Under a hotplate at 340 °C sits a metal pan, and this part slows the heat between the two; it carries no load. Heights count from the pan's floor: three seats, 14 mm across and 1 mm high, stand on a 54 mm radius at 90°, 210° and 330°, each with a leg's 11 mm flange on it, and the plate's heater rib comes down to 9.5 mm. The pan's wall is 124.5 mm across inside. A separate disc, 70 mm across, fills the centre. At 270° the plate's leads come down, flanked by earth screws with 8 mm heads on a 55 mm radius, 35° to either side. Make 15,000 a year.

With no load to carry and 340 °C above, ceramic fibre board will do, cut flat by laser with no forming tool.

The height between seats and heater rib is 8.5 mm. A thickness of 8 mm uses nearly all of it and leaves 0.5 mm, so the board never props up the plate. Lying on the seats, it also keeps 1 mm clear of the pan's floor.

The ring is 122 mm outside and 72 mm inside, which leaves over 1 mm to the pan's wall and 1 mm to the centre disc. Three slots, 12 mm wide and open outward, pass the 11 mm flanges but are narrower than the 14 mm seats, so the ring still has something to rest on. The front is cut away by 43° to each side, past the earth screws at 35°, so leads and screws stay free.

The part in OpenSCAD (millimetres):

```openscad
// Insulation. A ring that lies on the pan's three seats, clear of its floor, and is open at the leads.
// Its underside is z = 0, which is 1 mm above the pan's floor.

$fn = 192;

LEG_R = 54;
LEG_ANGLES = [90, 210, 330];
FLANGE_D = 11;
FIBRE_D = 122;
FIBRE_HOLE = 72;
FIBRE_T = 8;
FIBRE_GAP = 43;

module slot(length, d) {
    hull()
        for (x = [-length / 2, length / 2])
            translate([x, 0]) circle(d = d);
}

module ring() {
    gap = FIBRE_D * tan(FIBRE_GAP);
    linear_extrude(FIBRE_T)
        difference() {
            circle(d = FIBRE_D);
            circle(d = FIBRE_HOLE);
            polygon([[0, 0], [-gap, -FIBRE_D], [gap, -FIBRE_D]]);
            for (a = LEG_ANGLES)
                rotate(a) translate([LEG_R + FLANGE_D, 0])
                    slot(2 * FLANGE_D, FLANGE_D + 1);
        }
}

ring();
```
